A rodless air cylinder lies along the top of a stainless bridge, and one of its ends must be held against the full thrust, 1,000 N at most, along its axis. The other end is free to shift lengthwise. Measure x inward from the bridge's outer side and y up from its top. The cap's flat side face has M6 threads at x = 38 and 62, y = 14 and 38. The cylinder's axis lies 27 mm off that face, the cap's underside is at y = 1, and the other end is held sideways 940 mm away. Below, there is steel to stand on from x = 0 to 40 and from 145 to 165. A light sensor rail is held on the same face by M5 screws at x = 85, 110 and 135, y = 70. Twelve a year, in a bakery.

The thrust runs parallel to the cap's side face, so an upright plate against that face takes it along its own plane, where it is stiffest. The axis is 30 mm from the plate's middle, though, which adds a moment of 30 N m about an upright line. The cylinder itself carries most of that to its other end, with about 32 N sideways at each end. I laser cut the plate from 6 mm 304 and weld its foot to the bridge, only on the side away from the cap: the cap clears the steel by 1 mm, and a bead under it would keep it off the plate.

The foot is 185 mm long and reaches both supports. The thrust acts 26 mm up, a moment of 26 N m. Over the 135 mm between the supports' centres that is only about 190 N up and down.

Four 6.6 mm holes take the cap. They are round, because this end fixes the cylinder's position. Each carries 250 N, or 7 MPa on the hole's wall.

Three 5.5 mm holes at y = 70 hold the sensor rail, so the plate rises past them there. From the outer end, only 12 mm high, the edge slopes up to that part, and the upper corners have large radii.

The model, in CadQuery:

```python
"""Inner bracket."""

import cadquery as cq

SIDES = (-1, 1)
CLEARANCE = {3: 3.4, 4: 4.5, 5: 5.5, 6: 6.6, 8: 9, 10: 11, 14: 15}
PLATE = 6


def square(x, y, w, h):
    return [(x + i * w / 2, y + j * h / 2) for i in SIDES for j in SIDES]


BRIDGE_W = 1040
BRIDGE_TOP = 1240
BEAM_L = 990
BEAM_Z = 1266
BEAM_CAP = 50
BEAM_SCREWS = square((BEAM_L - BEAM_CAP) / 2, 0, 24, 24)
BRACKET_T, SWITCH_RAIL_Z, SWITCH_RAIL_SCREWS = PLATE, 1310, (85, 110, 135)
BRACKET_CORNERS = [(0, 0, 1), (185, 0, 1), (185, 76, 20), (145, 110, 35), (82, 104, 25), (0, 12, 4)]  # x, y, radius
BRACKET_HOLES = [(BRIDGE_W / 2 - x, BEAM_Z - BRIDGE_TOP + z) for x, z in BEAM_SCREWS]

part = cq.Workplane("XY").polyline([c[:2] for c in BRACKET_CORNERS]).close().extrude(BRACKET_T)
for x, y, r in BRACKET_CORNERS:
    part = part.edges(cq.selectors.NearestToPointSelector((x, y, BRACKET_T / 2))).fillet(r)

result = (
    part.faces(">Z").workplane(origin=(0, 0, 0))
    .pushPoints(BRACKET_HOLES)
    .hole(CLEARANCE[6])
    .faces(">Z").workplane(origin=(0, 0, 0))
    .pushPoints([(x, SWITCH_RAIL_Z - BRIDGE_TOP) for x in SWITCH_RAIL_SCREWS])
    .hole(CLEARANCE[5])
)
```
